Background: a 40 kg spraying drone stands on four legs that splay outward by 22°. This one also carries a cross brace and a spray boom.

Neighbours, as distances up the leg from the skid's axis:
- Skid fitting: a 20.2 mm socket from 16 to 46, with an M3 cross bolt at 34 in the plane of the splay.
- Brace fitting: slides over the leg, bore 20.3 mm, with an M3 cross bolt at 82, fore and aft.
- Boom collar: a slit clamp for 20 mm, at 134.
- Frame socket: bore 20.2 mm, mouth at 420, bottom at 453.6, with an M3 cross bolt at 433.6, fore and aft.

Load: 294 N upward at the skid in a 3 g landing; the skid may slide outward on mud. Spray and fertiliser. 400 a year, on a tight budget.

If the skid slides, the leg bends outward. The brace helps, but I do not count on it. At the socket's mouth the lever is 420 x sin 22° = 157 mm, so the moment is 46 N m. A 20 x 1 mm tube has a section modulus of 270 mm³, which gives 171 MPa. 6061-T6 yields at about 276, so 1 mm of wall is enough for a level landing. Twice the load, as on one skid, would then bend it.

The neighbours all take 20 mm, so drawn tube needs only sawing to 437.6 mm, three 3.4 mm cross holes and anodising. The two upper holes run fore and aft, through the sides that bend least. The lowest lies in the plane of the splay, but only 34 mm from the skid, where the moment is small. The collar grips plain tube and needs no hole. A drilling jig keeps the holes' directions true to each other.

CAD program (CadQuery, mm):

```python
"""Rear leg."""

import math
import cadquery as cq

ARM_Z = 485  # arm axes over the floor
CLEAR = {3: 3.4, 4: 4.5, 5: 5.5, 6: 6.6}
PLATE_T = 2
PLATE_GAP = 46
PIPE_D = 20
PIPE_WALL = 1
FOAM_D = 38
SKID_Z = FOAM_D / 2
SPLAY = 22
BRACE_Z = 95
TEE_SEAT = 16
TEE_BOLT = 34
LEG_SOCKET_HEAD = 22
LEG_SOCKET_BOLT = 42
FLOOR_PLATE_Z = ARM_Z - PLATE_GAP / 2 - PLATE_T


def cos(a):
    return math.cos(math.radians(a))


def along_leg(z):
    return (z - SKID_Z) / cos(SPLAY)


LEG_L = along_leg(FLOOR_PLATE_Z) - LEG_SOCKET_HEAD - TEE_SEAT

tube = (
    cq.Workplane("YZ", origin=(TEE_SEAT, 0, 0))
    .circle(PIPE_D / 2)
    .circle(PIPE_D / 2 - PIPE_WALL)
    .extrude(LEG_L)
)

tee_hole = (
    cq.Workplane("XY")
    .moveTo(TEE_BOLT, 0)
    .circle(CLEAR[3] / 2)
    .extrude(PIPE_D, both=True)
)

side_holes = (
    cq.Workplane("XZ")
    .pushPoints([
        (along_leg(FLOOR_PLATE_Z) - LEG_SOCKET_BOLT, 0),
        (along_leg(BRACE_Z), 0),
    ])
    .circle(CLEAR[3] / 2)
    .extrude(PIPE_D, both=True)
)

result = tube.cut(tee_hole).cut(side_holes)
```
